A safety scanner looks out of a low robot through a slot across its front. One part must line the slot's floor and back, and hide what lies behind.

Measured from the floor under the robot's centre (y rearward, z up):
- The scanner stands at y −400. Its base is 84 × 76 mm, with its shoulder at z 177, and must not be touched.
- It needs at least 210° of clear view between z 180 and 223.
- The front cover ends at z 180. The part lies inside it and the side covers, which are all 3 mm thick.
- A steel roof plate lies on the part at z 223. Its screws pass through at x ±70, y −316, into a steel frame that carries the part from below at z 220. At the sides, from y −135 rearward, other frames carry the roof itself.
- A turning platform, 598 mm across, rises through the top at the centre. The part must lift off past it.

Make 600 a year.

It is a wide, shallow shape without bosses, so 3 mm ABS is vacuum-formed and trimmed. That tool costs far less than a mould of this width.

The floor lies at z 180. The back wall starts at y −347 and falls away rearward to both sides, which leaves the scanner about 230° of view. The wall leans 8°, with corners of 39 mm at the floor and 33 mm at the top, and an 8 mm top edge, so the sheet releases and isn't drawn thin there. The sheet can't fill a sharp corner, so the wall's foot has a radius of 3 mm on the upper face, as much as the sheet is thick. At the sides the floor sweeps up to z 223 on a 70 mm radius.

Round the scanner a pocket drops 7 mm, below its shoulder. The opening there is 86 × 78 mm, 1 mm clear on every side.

The rear edge is trimmed to a 301 mm radius, 2 mm outside the platform. Two 5.5 mm holes let the roof's screws through, so the liner needs none of its own.

The model, in CadQuery:

```python
"""Slot liner."""

import math
import cadquery as cq

SIDES = (1, -1)  # left, right
LENGTH = 980
WIDTH = 680
SKIRT_Z, SKIRT_HALF_L = 30, 478
END_LEAN, SIDE_LEAN = 6, 1.5
BOW_R, CORNER_R = 600, 115
WALL, FORM_R = 3, 3  # covers, and the radius in their inside corners
SLOT_Z = 180
EAVE_Z = 223
LEDGE_R = 301  # the liner lifts off past the platform
CEILING_SCREWS = {"front": (70, -316), "side": (308, -122)}
NOSE = [(113, -347), (222, -290), (262, -235), (290, -150), (290, -50)]  # foot of the slot's back wall
NOSE_DRAFT, NOSE_CORNER_R, NOSE_EDGE_R = 8, 40, 8
RAMP_Y, RAMP_R, LINER_END_Y = -240, 70, -140
SCANNER_Y = -400
SCANNER_BASE = 84
SCANNER_POCKET, SCANNER_POCKET_R, SCANNER_POCKET_DEPTH = (108, 96), 24, 7
POCKET_DRAFT = 35


def polar(r, angle, about=(0, 0)):
    return (about[0] + r * math.cos(math.radians(angle)), about[1] + r * math.sin(math.radians(angle)))


def both(*points):
    """Points of the left half and their images on the right."""
    return [(s * p[0], *p[1:]) for s in SIDES for p in points]


def tan(angle):
    return math.tan(math.radians(angle))


CLEAR = {3: 3.4, 4: 4.5, 5: 5.5, 6: 6.6, 8: 9, 10: 11}  # ISO 273


def shifted(points, by):
    """An open polyline moved sideways, to the left of its way."""
    ways = [(cq.Vector(*b) - cq.Vector(*a)).normalized() for a, b in zip(points, points[1:])]
    lefts = [cq.Vector(-w.y, w.x) for w in (ways[0], *ways, ways[-1])]
    return [(cq.Vector(*p) + (m + n) * (by / (1 + m.dot(n)))).toTuple() for p, m, n in zip(points, lefts, lefts[1:])]


def window(size, radius):
    return cq.Sketch().rect(*size).vertices().fillet(radius)


def plan_sizes(z, depth):
    """Half width, half length, the two radii, and the centres of the front bow and the front left corner."""
    w = WIDTH / 2 - (z - SKIRT_Z) * tan(SIDE_LEAN) - depth
    l = SKIRT_HALF_L - (z - SKIRT_Z) * tan(END_LEAN) - depth
    bow, corner = BOW_R - depth, CORNER_R - depth
    cx = w - corner
    return w, l, bow, corner, bow - l, (cx, bow - l - math.sqrt((bow - corner) ** 2 - cx ** 2))


def dish(size, radius, under):
    """The room that the scanner's pocket takes so far under the sheet's top face. It widens upward from a rounded oblong floor."""
    grow = under * tan(45 - POCKET_DRAFT / 2)
    return (
        cq.Workplane("XY", origin=(0, SCANNER_Y, SLOT_Z - SCANNER_POCKET_DEPTH - under))
        .placeSketch(window([v + 2 * grow for v in size], radius + grow))
        .extrude(SCANNER_POCKET_DEPTH + under + 1, taper=-POCKET_DRAFT)
        .faces("<Z").edges().fillet(FORM_R + under)
    )


def ramp(under):
    """The slot's floor, sweeping up to the roof plate."""
    r, top = RAMP_R + under, EAVE_Z - under
    centre = (RAMP_Y, SLOT_Z + RAMP_R)
    crest = (RAMP_Y + math.sqrt(r ** 2 - (centre[1] - top) ** 2), top)
    return (
        cq.Workplane("YZ", origin=(-WIDTH / 2 - 20, 0, 0))
        .moveTo(-LENGTH / 2, SLOT_Z - under)
        .lineTo(RAMP_Y, SLOT_Z - under)
        .threePointArc(polar(r, -60, centre), crest)
        .lineTo(LENGTH / 2, top)
        .lineTo(LENGTH / 2, 0)
        .lineTo(-LENGTH / 2, 0)
        .close()
        .extrude(WIDTH + 40)
    )


SCANNER_POCKET_FLOOR = [v - 2 * SCANNER_POCKET_DEPTH * tan(POCKET_DRAFT) for v in SCANNER_POCKET]


def liner_form(under):
    start = 10  # the wall begins this far under the floor
    foot = shifted([(-x, y) for x, y in NOSE[::-1]] + NOSE, under / math.cos(math.radians(NOSE_DRAFT)) - start * tan(NOSE_DRAFT))
    base = cq.Sketch().polygon([*foot, foot[0]]).vertices().fillet(NOSE_CORNER_R - under)
    nose = (
        cq.Workplane("XY", origin=(0, 0, SLOT_Z - start))
        .placeSketch(base)
        .extrude(EAVE_Z - under - (SLOT_Z - start), taper=NOSE_DRAFT)
    )

    def at_foot(edge):
        """Whether the edge runs where the nose's wall meets the floor or the ramp."""
        p = edge.positionAt(0.5)
        reach = math.hypot(max(p.y - RAMP_Y, 0), p.z - (SLOT_Z + RAMP_R))
        return abs(p.x) < NOSE[-1][0] and p.y > SCANNER_Y and abs(reach - (RAMP_R + under)) < 0.01

    form = ramp(under).union(nose)
    form = form.edges().filter(at_foot).fillet(FORM_R + under)  # the wall's foot: the sheet can't fill a sharp corner
    form = form.faces(">Z").edges().filter(lambda edge: edge.Center().y < LINER_END_Y).fillet(NOSE_EDGE_R - under)
    return form.cut(dish(SCANNER_POCKET_FLOOR, SCANNER_POCKET_R - 5, under))


def liner_blank():
    z0, height = SLOT_Z - 20, EAVE_Z + 5 - (SLOT_Z - 20)
    w, l, bow, corner, bow_y, (cx, cy) = plan_sizes(SLOT_Z, WALL + 0.7)
    turn = math.degrees(math.atan2(cy - bow_y, cx))
    meet, bulge = polar(corner, turn, (cx, cy)), polar(corner, turn / 2, (cx, cy))
    return (
        cq.Workplane("XY", origin=(0, 0, z0))
        .moveTo(-w, LINER_END_Y)
        .lineTo(-w, cy)
        .threePointArc((-bulge[0], bulge[1]), (-meet[0], meet[1]))
        .threePointArc((0, -l), meet)
        .threePointArc(bulge, (w, cy))
        .lineTo(w, LINER_END_Y)
        .close()
        .extrude(height)
        .intersect(cq.Workplane("XY").box(2 * plan_sizes(EAVE_Z, WALL + 0.7)[0], LENGTH, 3 * EAVE_Z))
        .cut(cq.Workplane("XY", origin=(0, 0, z0 - 1)).circle(LEDGE_R).extrude(height + 2))
    )


scanner_hole = (
    cq.Workplane("XY", origin=(0, SCANNER_Y, SLOT_Z - 20))
    .placeSketch(window((SCANNER_BASE + 2, SCANNER_BASE - 6), 17))
    .extrude(21)
)
screw_holes = (
    cq.Workplane("XY", origin=(0, 0, EAVE_Z - 5))
    .pushPoints(both(CEILING_SCREWS["front"]))
    .circle(CLEAR[5] / 2)
    .extrude(5)
)

liner = (
    liner_blank()
    .intersect(liner_form(0))
    .cut(liner_form(WALL))
    .cut(scanner_hole)
    .cut(screw_holes)
)

result = liner
```
